Keeps a battery pack in place on the floor of a small robot that gets bumped and tipped over. Datum: the floor under the pack's middle, x toward the side wall, y along the pack; mm.

- Pack: 25 × 105 × 34 (x, y, z), 180 g, soft-cased. Foam 3 thick, squeezed to 2, must separate it from all metal.
- The tray's side wall is at x 14.5 and can serve as a stop.
- M3 screws come up through the floor at (−24, −20) and (−24, 0).
- A removable strap, 60 long, stands on this part from x −29 to the pack. Its foot has 7 mm holes centred on the two M3 screws, with room for nuts. Its M4 screw enters the floor at (−24, 20) and carries a clip of 7 diameter just above the floor.
- A motor driver's plate begins at x −30.
- Pack changes by hand, from above.
- 300 a year.

The side wall already stops the pack on one side, so the cradle needs tabs on three sides only. It is 1.5 mm aluminium 5052, laser-cut with four tabs bent up, then tumbled so that no edge can cut the pack.

One tab, 23 mm high, stands at each end, and two of 20 mm stand on the inner side at y ±41. Their faces are 2 mm from the pack, the thickness of the squeezed foam. All are 17 mm wide with round tops. The space between the side tabs is 65 mm and takes the 60 mm strap.

A ledge reaches to x −29 under the strap's foot. Two 4.2 mm holes in it hold self-clinching M3 nuts, so the screws can be tightened from below with nothing to hold above. An 8 mm wide notch, open to the ledge's edge, clears the strap screw's clip.

The model, in FreeCAD:

```python
"""Battery cradle."""

import math

import FreeCAD as App
import Part
from FreeCAD import Vector

CLINCH_NUTS = {3: (4.2, 6.3, 1.5), 4: (5.4, 7.9, 2)}  # self-clinching nuts: hole, body, height
PACK_WIDTH = 25
PACK_LENGTH = 105
FOAM_THICK = 3
FOAM_SQUEEZE = 1
PACK_GAP = FOAM_THICK - FOAM_SQUEEZE
CRADLE_SHEET = 1.5  # also the inside radius of its bends
CRADLE_TAB_WIDTH, CRADLE_END_TAB, CRADLE_SIDE_TAB, CRADLE_SIDE_TAB_Y = 17, 23, 20, 41
CRADLE_BACK = 10  # from the middle of the pack toward the wall
STRAP_LENGTH = 60
STRAP_FOOT = 14.5
STRAP_R = 2
STRAP_HOLE_X, STRAP_SCREW_Y, CRADLE_SCREW_YS = -24, 20, (-20, 0)
CLIP_ROOM = 8
PACK_SIDE = -PACK_WIDTH / 2 - PACK_GAP
CRADLE_HOLES = [(STRAP_HOLE_X, y) for y in CRADLE_SCREW_YS]


def bent_strip(height, thickness, width):
    """A strip of sheet along x that bends up to the height, at an inside radius of one thickness."""
    t, y = thickness, -width / 2
    c = math.sqrt(0.5)
    points = [
        Vector(0, y, t),
        Vector(-1, y, t),
        Vector(-1, y, 0),
        Vector(0, y, 0),
    ]
    edges = [Part.LineSegment(a, b).toShape() for a, b in zip(points, points[1:])]
    outside = Vector(2 * t * c, y, 2 * t * (1 - c))
    inside = Vector(t * c, y, 2 * t - t * c)
    edges += [
        Part.Arc(Vector(0, y, 0), outside, Vector(2 * t, y, 2 * t)).toShape(),
        Part.LineSegment(Vector(2 * t, y, 2 * t), Vector(2 * t, y, height)).toShape(),
        Part.LineSegment(Vector(2 * t, y, height), Vector(t, y, height)).toShape(),
        Part.LineSegment(Vector(t, y, height), Vector(t, y, 2 * t)).toShape(),
        Part.Arc(Vector(t, y, 2 * t), inside, Vector(0, y, t)).toShape(),
    ]
    return Part.Face(Part.Wire(edges)).extrude(Vector(0, width, 0))


def cradle_floor():
    """The flat of the cradle between its bends, with the ledge on which the strap stands."""
    t = CRADLE_SHEET
    length = PACK_LENGTH + 2 * PACK_GAP - 2 * t
    floor = Part.makeBox(CRADLE_BACK - PACK_SIDE - t, length, t, Vector(PACK_SIDE + t, -length / 2, 0))
    edge_x = PACK_SIDE - STRAP_FOOT
    ledge = Part.makeBox(STRAP_FOOT + t, STRAP_LENGTH, t, Vector(edge_x, -STRAP_LENGTH / 2, 0))
    corners = [e for e in ledge.Edges if e.BoundBox.ZLength > t / 2 and abs(e.CenterOfMass.x - edge_x) < 0.01]
    ledge = ledge.makeFillet(STRAP_R, corners)
    floor = floor.fuse(ledge).removeSplitter()
    for x, y in CRADLE_HOLES:
        floor = floor.cut(Part.makeCylinder(CLINCH_NUTS[3][0] / 2, t, Vector(x, y, 0)))

    # the slot runs out through the edge of the ledge
    r = CLIP_ROOM / 2
    x0, x1 = STRAP_HOLE_X - 2 * CLIP_ROOM, STRAP_HOLE_X
    y0, y1 = STRAP_SCREW_Y - r, STRAP_SCREW_Y + r
    slot = Part.Wire([
        Part.LineSegment(Vector(x0, y0, 0), Vector(x1, y0, 0)).toShape(),
        Part.Arc(Vector(x1, y0, 0), Vector(x1 + r, STRAP_SCREW_Y, 0), Vector(x1, y1, 0)).toShape(),
        Part.LineSegment(Vector(x1, y1, 0), Vector(x0, y1, 0)).toShape(),
        Part.LineSegment(Vector(x0, y1, 0), Vector(x0, y0, 0)).toShape(),
    ])
    return floor.cut(Part.Face(slot).extrude(Vector(0, 0, t)))


def cradle_tabs():
    """Where the bend of each tab starts, the way it points, and the tab's height."""
    end = PACK_LENGTH / 2 + PACK_GAP - CRADLE_SHEET
    return [((0, side * end), side * 90, CRADLE_END_TAB) for side in (-1, 1)] + [((PACK_SIDE + CRADLE_SHEET, side * CRADLE_SIDE_TAB_Y), 180, CRADLE_SIDE_TAB) for side in (-1, 1)]


t, half = CRADLE_SHEET, CRADLE_TAB_WIDTH / 2
tabs = []
for root, way, height in cradle_tabs():
    place = App.Placement(Vector(root[0], root[1], 0), App.Rotation(Vector(0, 0, 1), way))
    strip = bent_strip(height - half, t, CRADLE_TAB_WIDTH)
    # round end of the tab
    left, right = Vector(t, -half, height - half), Vector(t, half, height - half)
    end = Part.Wire([
        Part.Arc(left, Vector(t, 0, height), right).toShape(),
        Part.LineSegment(right, left).toShape(),
    ])
    head = Part.Face(end).extrude(Vector(t, 0, 0))
    tabs += [shape.transformed(place.toMatrix()) for shape in (strip, head)]

result = cradle_floor().multiFuse(tabs).removeSplitter()
Part.show(result)
```
